Under the roof of a drone's battery bay, two parallel bars join the left and right leg fittings and carry the hub of the arms. Please design the bar; we need 400 a year.

Measure from the middle of its top face, x along it. The leg fittings' flanges lie on top, with M4 bolts at x = ±67.3 and ±85.3 that reach 9 mm in. The hub's pillars stand at x = ±48, with M4 screws that reach 7 mm in.

In a hard landing each leg pushes up with 930 N at x = ±215, and the two bars share it equally.

Sideways, a leg fitting's body is 7 mm from the axis and a sheet edge is 7.5 mm away on the other side. The battery packs lie 16 mm below the top face, and a soft strip must go between.

Bending decides this one. At the hub's screws each bar carries 465 N × 167 mm = 78 N m. The gap beside the leg fitting allows less than 14 mm of width, and the packs allow less than 16 mm of depth. A 12 × 12 bar leaves 1 mm at the fitting and 4 mm for the soft strip.

With a 4 mm thread through it the section modulus is 8 × 12² / 6 = 192 mm³, so the stress is about 404 MPa. 6061 yields near 275 MPa and would bend. 7075-T6 yields near 500.

Stock square bar needs no milling. It is sawn to 184 mm, which leaves 6.7 mm beyond the outer hole's centre. Six M4 holes are drilled and tapped right through in a jig, so the bar fits either way up and either way round. It is anodised against the weather.

CAD program (build123d, mm):

```python
"""Leg spar. The origin is the middle of its underside; the top face, from which the brief measures, lies at z = 12."""

import math
from build123d import *

ARM_Z = 370  # the plane of the four arms
BELLY = -32
PAD_H = 3
SHEET_T = 2  # roof
ROOF_Z = ARM_Z + BELLY - PAD_H - SHEET_T  # underside of the roof
TRACK, SPLAY = 430, 22
FOAM_D = 34
SKID_Z = FOAM_D / 2
LEG_TOP_X = TRACK / 2 - (ROOF_Z - SKID_Z) * math.tan(math.radians(SPLAY))
SPAR, SPAR_L, SPAR_Y = 12, 184, 22  # two bars under the flanges tie the leg sockets together and carry the spider
LEG_BOLTS = [(x, y) for x in (-20, -2) for y in (-SPAR_Y, SPAR_Y)]
LEG_HOLES = [(side * (LEG_TOP_X + x), y) for side in (-1, 1) for x, y in LEG_BOLTS]
SPIDER_FEET = [(x, y) for x in (-48, 48) for y in (-SPAR_Y, SPAR_Y)]  # in the aircraft's plan
UP = (Align.CENTER, Align.CENTER, Align.MIN)


def bores(plane, places, d, depth, mode=Mode.SUBTRACT):
    """Round holes or bosses that start on a plane and run along its normal."""
    for x, y in places:
        add(Solid.make_cylinder(d / 2, abs(depth), Plane(plane.from_local_coords((x, y, min(depth, 0))), plane.x_dir, plane.z_dir)), mode=mode)


def level(z):
    return Plane.XY.offset(z)


def spar_holes(places):
    """Those of the places that lie on the rear spar, about its middle."""
    return [(x, 0) for x, y in places if y > 0]


with BuildPart() as spar:
    Box(SPAR_L, SPAR, SPAR, align=UP)
    bores(level(0), spar_holes(LEG_HOLES + SPIDER_FEET), 4, SPAR)

result = spar.part
```
